A high-vacuum line of stainless 304 tube, 107.95 mm outside with 2 mm walls, needs CF100 flanges at three places: both ends of a manifold, and the side outlet of a valve. One part should serve all three.

- Each mates with a CF100 flange 20 mm thick, which has sixteen 8.4 mm holes on a 130.3 mm circle. A copper gasket lies between them.
- There is little room behind. A heating jacket ends 10 mm from the flange's back on the manifold, and the valve's collar stands 3 mm from it at the closest point.
- The flange becomes one piece with the tube, without a step in the bore or a gap that could hold gas.
- Pressure down to 10⁻⁴ Pa, bake at 120 °C. The air presses on each joint with about 1.06 kN.
- 90 a year.

The space behind the flange decides how it is bolted. On the valve, with 3 mm at the closest point, no M8 nut fits, so the sixteen holes are threaded M8 and the screws come from the mating side. A 35 mm screw passes the 20 mm partner and engages 15 mm.

The rest follows CF100: 152 mm across, 20 mm thick, with a knife edge of 115.3 mm diameter in a 120.6 mm recess. The flange is turned from 304, which welds to the tube and is hard enough to cut into the copper. The air's load is small, 1,060 / 16 = 66 N a screw; the screws are there to press the knife in.

The tube enters a socket 108.05 mm across and 12 mm deep. It ends 8 mm behind the face, where a torch reaches it from the mouth. Welded there, on the inside, the socket's gap is shut off from the vacuum. The flange's bore is 103.95 mm, equal to the tube's, so there is no step.

The model, in FreeCAD:

```python
"""Tapped flange."""

import math
import FreeCAD as App
import Part
from FreeCAD import Vector

UP = Vector(0, 0, 1)
CF_D = 152
CF_T = 20
CF_PCD = 130.3
CF_BOLTS = 16
CF_WALL, CF_KNIFE, CF_TIP, CF_FLOOR, CF_SOCKET, CF_SLOPE = 120.6, 115.3, 0.65, 1.2, 12, math.tan(math.radians(20))
CF_ROOT_FLAT = 0.6  # the tool's tip leaves a flat at the foot of the knife
CF_ROOT = CF_TIP + ((CF_WALL - CF_KNIFE) / 2 - CF_ROOT_FLAT) * CF_SLOPE
CF_LAND = CF_T - CF_SOCKET  # from a flange's face to its tube's end
BIG_PIPE = 107.95
PIPE_WALL = 2
WELD_PLAY = 0.1


def circle(d, count):
    """Points on a bolt circle, straddling the axes."""
    turns = [math.radians(180 / count + 360 * k / count) for k in range(count)]
    return [(d / 2 * math.cos(a), d / 2 * math.sin(a)) for a in turns]


def turn(points):
    """Revolves a profile of (radius, z) about z."""
    corners = [Vector(r, 0, z) for r, z in points]
    profile = Part.Face(Part.makePolygon(corners + corners[:1]))
    return profile.revolve(Vector(0, 0, 0), UP, 360)


def holes(d, points, z0, z1):
    """Holes along z."""
    return [Part.makeCylinder(d / 2, z1 - z0, Vector(x, y, z0), UP) for x, y in points]


def knife_edge(face):
    """The CF100 recess, which leaves the knife, in an upward face."""
    return turn([(0, face), (CF_WALL / 2, face), (CF_WALL / 2, face - CF_ROOT), (CF_WALL / 2 - CF_ROOT_FLAT, face - CF_ROOT),
                 (CF_KNIFE / 2, face - CF_TIP), (CF_KNIFE / 2 - 0.2, face - CF_FLOOR), (0, face - CF_FLOOR)])


pipe = BIG_PIPE
hole = 8

flange = turn([(pipe / 2 - PIPE_WALL, 0), (CF_D / 2 - 1, 0), (CF_D / 2, -1), (CF_D / 2, 1 - CF_T), (CF_D / 2 - 1, -CF_T),
               ((pipe + WELD_PLAY) / 2, -CF_T), ((pipe + WELD_PLAY) / 2, -CF_LAND), (pipe / 2 - PIPE_WALL, -CF_LAND)])
flange = flange.cut(knife_edge(0))
flange = flange.cut(holes(hole, circle(CF_PCD, CF_BOLTS), -CF_T, 0))

result = flange
Part.show(result)
```
